This piece closes the top of a robot hand's forearm, carries the wrist, and stops sixteen tendon sheaths. Datum: forearm axis, z = 0 at the shell's top rim, mm.

- Shell: bore 90.4, outside 93.4 at the rim.
- Wrist skirt: 87 across, foot at z = 2.5. A trim ring 91 across starts at z = 8.
- Wrist posts: M3 screws from below at (±31, ±4.2).
- Four posts below: M4 studs, 6.5 long, on radius 37.5 at 45 degrees to the axes, shoulders at z = -4.
- Sixteen ferrules, evenly on radius 15 from 11.25 degrees: stem 2.85, shoulder resting at z = 2.5, clip 8 below it. Each must lift 4.
- Eight struts, 3.6 across, on radius 19.3 from 22.5 degrees, push up at z = -1.5.
- Side inserts at x = ±43.5: M3 screws at y = ±7, z = -9.
- Each loaded ferrule presses down with 180 N, 262 at peak; eight at once.
- Dry indoor use; 200 a year.

The ferrules' clips and their 4 mm lift set a plate 4 mm thick. Each strut stands 5.4 mm from its ferrules, so the plate passes 180 N, and 262 at peak, across a short distance and needs no ribs: at peak a strip only 6 mm wide would bend at about 90 MPa, and 6061-T6 yields at 276. I make it from 6061, turned first because shell, skirt and ring are all concentric, then milled for the holes, bosses and ears.

A spigot with 0.05 mm of radial clearance enters the shell, and a collar rests on the rim. Its recess takes the wrist skirt, and its outside tapers from 93.4 to 91 mm to meet the trim ring. Two shallow grooves run round it.

Four 9 mm bosses under the plate lengthen the M4 threads to 6.5 mm. Ears 6.5 mm thick hang down at each side to take the inserts' M3 screws. The plate has a 24 mm centre hole and two curved windows.

CAD program (FreeCAD, mm):

```python
"""Bulkhead. The forearm's axis is z; the shell's top rim, the brief's z = 0, lies at z = 152 here."""

import math
import FreeCAD as App
import Part
from FreeCAD import Vector

LEAD_IN = 0.3
IDLER_R = 5
FOOT_X = 31
FOOT_SCREW_Y = 4.2
SHELL_TOP = (46.7, 152)
FOREARM_WALL = 1.5
OVAL_Z = 143
OVAL_SCREW_Y = 7
OVAL_FOOT = 43.5
COLLAR_TOP, COLLAR_GROOVES, COLLAR_GROOVE = (45.5, 160), (153.8, 157.3), (2, 0.5)
BULKHEAD_Z, EAR_SIZE, EAR_GAP, EAR_BOTTOM, BULKHEAD_HOLE = (150.5, 154.5), (6.5, 22), 8, 139, 24
BULKHEAD_WINDOW = (31.5, 18, 40)  # middle radius, width, degrees between its ends' centres
POST_BOSS = (9, 2.5)  # across, high
SKIRT_R = 43.5
FIT = 0.05
STATIONS = 8
POST_CIRCLE = 37.5
IDLER_CIRCLE = 20
FERRULE_STEM = 2.85
CLEAR = {2: 2.4, 2.5: 2.9, 3: 3.4, 4: 4.5, 6: 6.6}
sin = lambda degrees: math.sin(math.radians(degrees))
cos = lambda degrees: math.cos(math.radians(degrees))
SIDES = (-1, 1)  # each strut has a ferrule to either side
WRIST_SCREWS = [(sx * FOOT_X, sy * FOOT_SCREW_Y) for sx in (-1, 1) for sy in (-1, 1)]
STATION_ANGLES = [360 / STATIONS * (k + 0.5) for k in range(STATIONS)]
polar = lambda r, angle: (r * cos(angle), r * sin(angle))
FRAME_POSTS = [polar(POST_CIRCLE, 45 + 90 * k) for k in range(4)]
LANE = 90 / STATIONS  # degrees round the axis from a strut to each of its two ferrules
FERRULE_SPOTS = [polar(IDLER_CIRCLE - IDLER_R, a + side * LANE) for a in STATION_ANGLES for side in SIDES]


def round_pin(r, length=30):
    """A cylinder of radius r along x, centred on the origin: it cuts the screw holes in the ears."""
    return Part.makeCylinder(r, length, Vector(-length / 2, 0, 0), Vector(1, 0, 0))


def collar_r(z):
    return SHELL_TOP[0] + (COLLAR_TOP[0] - SHELL_TOP[0]) * (z - SHELL_TOP[1]) / (COLLAR_TOP[1] - SHELL_TOP[1])


def arc_slot(r, width, start, end, z, height):
    """A slot bent round the z axis, with round ends centred at the angles start and end."""
    inner, outer, middle = r - width / 2, r + width / 2, (start + end) / 2
    at = lambda radius, angle: Vector(*polar(radius, angle), z)
    start_tip = at(r, start) + Vector(sin(start), -cos(start), 0) * (width / 2)
    end_tip = at(r, end) + Vector(-sin(end), cos(end), 0) * (width / 2)
    wire = Part.Wire([
        Part.Arc(at(outer, start), at(outer, middle), at(outer, end)).toShape(),
        Part.Arc(at(outer, end), end_tip, at(inner, end)).toShape(),
        Part.Arc(at(inner, end), at(inner, middle), at(inner, start)).toShape(),
        Part.Arc(at(inner, start), start_tip, at(outer, start)).toShape(),
    ])
    return Part.Face(wire).extrude(Vector(0, 0, height))


spigot, recess, (under, floor) = SHELL_TOP[0] - FOREARM_WALL - FIT, SKIRT_R + FIT, BULKHEAD_Z
profile = [(BULKHEAD_HOLE / 2, under), (spigot - LEAD_IN, under), (spigot, under + LEAD_IN), (spigot, SHELL_TOP[1]), SHELL_TOP, COLLAR_TOP,
           (recess + LEAD_IN, COLLAR_TOP[1]), (recess, COLLAR_TOP[1] - LEAD_IN), (recess, floor), (BULKHEAD_HOLE / 2, floor)]
outline = Part.makePolygon([Vector(x, 0, z) for x, z in profile + profile[:1]])
body = Part.Face(outline).revolve(Vector(0, 0, 0), Vector(0, 0, 1), 360)
body = body.cut([Part.makeTorus(collar_r(z) + COLLAR_GROOVE[0] / 2 - COLLAR_GROOVE[1], COLLAR_GROOVE[0] / 2, Vector(0, 0, z))
                 for z in COLLAR_GROOVES])

ear_x, ear_y = EAR_SIZE[0], (EAR_SIZE[1] - EAR_GAP) / 2
ear = Part.makeBox(ear_x, ear_y, under - EAR_BOTTOM, Vector(-ear_x / 2, -ear_y / 2, EAR_BOTTOM))
ear = ear.makeFillet(1.5, [e for e in ear.Edges if e.BoundBox.ZLength > 1])
added = [ear.translated(Vector(sx * (OVAL_FOOT - EAR_SIZE[0] / 2), sy * (EAR_SIZE[1] + EAR_GAP) / 4, 0))
         for sx in (-1, 1) for sy in (-1, 1)]
added += [Part.makeCylinder(POST_BOSS[0] / 2, POST_BOSS[1], Vector(x, y, under - POST_BOSS[1])) for x, y in FRAME_POSTS]
body = body.multiFuse(added).removeSplitter()

holes = [round_pin(3 / 2, 100).translated(Vector(0, y, OVAL_Z)) for y in (-OVAL_SCREW_Y, OVAL_SCREW_Y)]
holes += [Part.makeCylinder(4 / 2, 2 * (floor - under), Vector(x, y, 2 * under - floor)) for x, y in FRAME_POSTS]
holes += [Part.makeCylinder((FERRULE_STEM + FIT) / 2, floor - under, Vector(x, y, under)) for x, y in FERRULE_SPOTS]
holes += [Part.makeCylinder(CLEAR[3] / 2, floor - under, Vector(x, y, under)) for x, y in WRIST_SCREWS]
for middle in (90, 270):
    holes.append(arc_slot(BULKHEAD_WINDOW[0], BULKHEAD_WINDOW[1], middle - BULKHEAD_WINDOW[2] / 2, middle + BULKHEAD_WINDOW[2] / 2,
                          under, floor - under))

result = body.cut(holes)
Part.show(result)
```
